Needed: the third wheel of a winch servo's gear train, with 36 teeth of module 0.4, turning at 190 rpm and passing 0.4 N m at stall. It is driven by a hardened 12-tooth steel pinion, shift +0.4, at 9.64 mm, and fixed to a steel pinion on its own axis. That pinion's shoulder is the datum: above it, its 11 teeth, module 0.5 and shift +0.35, are turned down to 5.5 mm for a length of 2.1. The driving pinion spans -0.45 to 2.05. The output gear turns at 0.45 below the datum, and the case's thrust face is at 2.25. Beside the wheel stands the output shaft, 6.6 mm across, at 10.9 mm. The train is greased and the hull damp. Quantity: 10,000 a year.

With 0.4 N m on a 7.2 mm radius, the teeth take 56 N. Over 2 mm of face and module 0.4 that is 69 MPa, and three to four times as much at the root. Its mate is hardened steel, so the wheel is 42CrMo4 hardened to 45 HRC, then blackened.

It is a flat disc 2 mm thick, as there is no room for a hub. The shaft beside it sets the diameter: a shift of -0.4 gives a tip circle of 14.88 mm, which passes the 6.6 mm shaft with 0.16 mm to spare, and also balances the driving pinion's shift.

Blank and bore are turned in one chucking, the teeth hobbed on the bore, and slots broached for the pinion's turned-down teeth, all before hardening. The press is only 0.02 mm on the diameter, since the slots carry the torque. To keep it so all round, the slots' outer ends are arcs of 5.48 mm diameter, and their sides follow the pinion's flanks, 0.005 mm tight on each. With slots that run straight between the same corners, the round tips of the pinion's teeth would overlap them by 0.043 mm, or 0.087 mm on the diameter, and the flanks by up to 0.022 mm a side, which could crack the hardened disc. The disc ends 0.1 mm below the pinion's end, which takes the thrust.

The part in FreeCAD (millimetres):

```python
"""Gear wheel 3."""

import math
import FreeCAD as App
import Part
from FreeCAD import Vector


class Gear:
    def __init__(self, module, teeth, shift, thinning):
        self.module = module
        self.teeth = teeth
        self.shift = shift
        self.thinning = thinning


PRESSURE_ANGLE = 20
WHEEL_3 = Gear(0.4, 36, -0.4, 0.03)
PINION_3 = Gear(0.5, 11, 0.35, 0.05)


def tip_d(gear):
    return gear.module * (gear.teeth + 2 + 2 * gear.shift)


MOUTH = 0.15
PRESS = 0.02


class Stubs:
    def __init__(self, d, bore, press):
        self.d = d
        self.bore = bore
        self.press = press


STUBS_3 = Stubs(5.5, 4.9, PRESS)
WHEEL_3_T = 2


def involute(a):
    return math.tan(a) - a


def flank_point(gear, r, tooth, side, grow=0.0):
    """Where a tooth's flank crosses the radius r; tooth 0 lies on +x, and grow makes it thicker on each side."""
    pitch_r, angle = gear.module * gear.teeth / 2, math.radians(PRESSURE_ANGLE)
    half = (math.pi / 2 + 2 * gear.shift * math.tan(angle)) / gear.teeth + (grow - gear.thinning / 2) / pitch_r
    half += involute(angle) - involute(math.acos(min(pitch_r * math.cos(angle) / r, 1)))
    turn = 2 * math.pi * tooth / gear.teeth + side * half
    return Vector(r * math.cos(turn), r * math.sin(turn), 0)


def spline(points):
    curve = Part.BSplineCurve()
    curve.interpolate(points)
    return curve.toShape()


def centred_arc(start, end, r):
    """The short arc of radius r about the origin."""
    middle = start + end
    middle.normalize()
    return Part.Arc(start, middle * r, end).toShape()


def gear_outline(gear, grow=0.0):
    """Involute teeth, one of them on +x; grow makes them thicker on each side."""
    tip_r = tip_d(gear) / 2
    root_r = tip_r - 2.25 * gear.module
    start_r = max(root_r, gear.module * gear.teeth / 2 * math.cos(math.radians(PRESSURE_ANGLE)))

    def on_flank(r, tooth, side):
        return flank_point(gear, r, tooth, side, grow)

    radii = [start_r + (tip_r - start_r) * part for part in (0, 0.1, 0.3, 0.6, 1)]
    edges = []
    for tooth in range(gear.teeth):
        edges.append(spline([on_flank(r, tooth, -1) for r in radii]))
        edges.append(centred_arc(on_flank(tip_r, tooth, -1), on_flank(tip_r, tooth, 1), tip_r))
        edges.append(spline([on_flank(r, tooth, 1) for r in radii[::-1]]))
        if root_r < start_r:
            edges.append(Part.LineSegment(on_flank(start_r, tooth, 1), on_flank(root_r, tooth, 1)).toShape())
        edges.append(centred_arc(on_flank(root_r, tooth, 1), on_flank(root_r, tooth + 1, -1), root_r))
        if root_r < start_r:
            edges.append(Part.LineSegment(on_flank(root_r, tooth + 1, -1), on_flank(start_r, tooth + 1, -1)).toShape())
    return Part.Face(Part.Wire(edges))


def slotted_bore(pinion, stubs, height):
    """The slotted bore of a wheel; it follows the stubs of its pinion, and is tight on their tips and flanks."""
    teeth = gear_outline(pinion, -stubs.press / 4).extrude(Vector(0, 0, height))
    # Half a turn puts the cylinder's seam between two teeth
    tips = Part.makeCylinder((stubs.d - stubs.press) / 2, height).rotated(Vector(0, 0, 0), Vector(0, 0, 1), 180)
    bore = Part.makeCylinder(stubs.bore / 2, height)
    return teeth.common(tips).fuse(bore).removeSplitter()


wheel = gear_outline(WHEEL_3).extrude(Vector(0, 0, WHEEL_3_T))
wheel = wheel.cut(slotted_bore(PINION_3, STUBS_3, WHEEL_3_T))
wheel = wheel.cut(Part.makeCone(STUBS_3.bore / 2 + MOUTH, STUBS_3.bore / 2, MOUTH))

result = wheel
Part.show(result)
```
